This is the outer cover and outer support of a robot's right track, 12 a year. Places are (y, z), with y aft and z above the floor, in mm.

Five posts with M8 threads meet its inner face: (-460, 362), (-276, 360), (-13, 350), (297, 373) and (512, 227). Six wheel brackets lie against that face too. Their axles are at y = -382 to 528 in steps of 182, z = 63, and each has two M8 threads, at (-88, +82) and (-73, +40) from its axle.

At (-538, 310) it carries a bearing housing by four M5 screws on a 38.5 mm radius, at 45 degrees. The housing is open toward the plate, which must keep the 52 mm shaft bearing in it. The shaft's 33 mm end washer turns within the plate's thickness. Nothing fixed round it may stand proud and catch a wire.

The chain's inner face runs 74 mm from the shaft's centre and 18 mm above the floor. Its pull puts up to 950 N on the housing. Rock scrapes along the outside.

Rock scrapes along this face, so I leave it whole: no windows, only screw holes and one opening at the shaft. It is laser cut from 4.76 mm 5052 and painted.

Its outline wraps four circles. The largest, of 72 mm radius round the shaft, stays just inside the chain, and the lower edge is 45 mm off the floor.

A 48 mm opening lets the 33 mm washer turn with 7.5 mm all round. Its rim laps the 52 mm bearing by 2 mm and keeps it in the housing. The four housing screws are countersunk to 11.2 mm from outside, so their heads lie flush. The countersinks are 2.9 mm deep and leave straight hole beneath.

Seventeen 9 mm holes take the posts and the brackets. With every wheel bracket screwed to it, the plate shares the wheels' load along its whole length. The countersinks make it a right-hand piece.

CAD program (FreeCAD, mm):

```python
"""Right plate, drawn flat: X is y (aft), Y is z (up from the floor), and the outer face lies at Z = 0."""

import math

import FreeCAD as App
import Part
from FreeCAD import Vector


def bolt_circle(radius, count, first=None):
    start = math.pi / count if first is None else math.radians(first)
    return [(radius * math.cos(start + 2 * math.pi * k / count), radius * math.sin(start + 2 * math.pi * k / count)) for k in range(count)]


PLATE_T = 4.76
CLEAR = {3: 3.4, 4: 4.5, 5: 5.5, 6: 6.6, 8: 9, 10: 11}  # ISO 273 clearance holes
SLAT_T = 3.1
CLEAT_H = 15
WHEEL_D = 90
DRIVE = (-538, 310)
PLATE_CORNERS = [(DRIVE, 72), ((-392, 100), 55), ((507, 70), 25), ((530, 368), 35)]  # centre, radius
NOSE_OPENING_D = 48
SPACERS = [(-460, 362), (-276, 360), (-13, 350), (297, 373)]
ARM_PIVOT = (512, 227)
POSTS = [*SPACERS, ARM_PIVOT]
WHEEL_Z = CLEAT_H + SLAT_T + WHEEL_D / 2
WHEEL_PITCH, WHEEL_COUNT = 182, 6
WHEELS = [(-382 + WHEEL_PITCH * k, WHEEL_Z) for k in range(WHEEL_COUNT)]
BRACKET_HOLES = [(-88, 82), (-73, 40)]  # from the axle
BRACKET_SCREWS = [(y + dy, z + dz) for y, z in WHEELS for dy, dz in BRACKET_HOLES]
CUP_SINK_D = 11.2
CUP_SCREWS = bolt_circle(38.5, 4)


def slope(a, b):
    return math.atan2(b[1] - a[1], b[0] - a[0])


def round_about(*circles):
    """The outline that is drawn tight round circles, each (centre, radius), listed anticlockwise."""
    spans = []
    for (a, ra), (b, rb) in zip(circles, circles[1:] + circles[:1]):
        angle = slope(a, b) - math.acos((ra - rb) / math.dist(a, b))
        out = Vector(math.cos(angle), math.sin(angle), 0)
        spans.append((Vector(*a, 0) + out * ra, Vector(*b, 0) + out * rb, out))
    edges = []
    corners = circles[1:] + circles[:1]
    for (start, end, out), (onward, _, next_out), (centre, radius) in zip(spans, spans[1:] + spans[:1], corners):
        middle = Vector(*centre, 0) + (out + next_out).normalize() * radius
        edges.append(Part.LineSegment(start, end).toShape())
        edges.append(Part.Arc(end, middle, onward).toShape())
    return Part.Face(Part.Wire(edges))


def hole(centre, diameter):
    return Part.makeCylinder(diameter / 2, PLATE_T + 2, Vector(*centre, -1))


plate = round_about(*PLATE_CORNERS).extrude(Vector(0, 0, PLATE_T))

cuts = [hole(DRIVE, NOSE_OPENING_D)]
cuts += [hole(p, CLEAR[8]) for p in POSTS]
cuts += [hole(p, CLEAR[8]) for p in BRACKET_SCREWS]

sink_depth = (CUP_SINK_D - CLEAR[5]) / 2  # 90 degree countersink
for dy, dz in CUP_SCREWS:  # flush, painted screws of the outer bearing
    y, z = DRIVE[0] + dy, DRIVE[1] + dz
    sink = Part.makeCone(CUP_SINK_D / 2, CLEAR[5] / 2, sink_depth, Vector(y, z, 0))
    cuts += [hole((y, z), CLEAR[5]), sink]

for tool in cuts:
    plate = plate.cut(tool)

result = plate.removeSplitter()
Part.show(result)
```
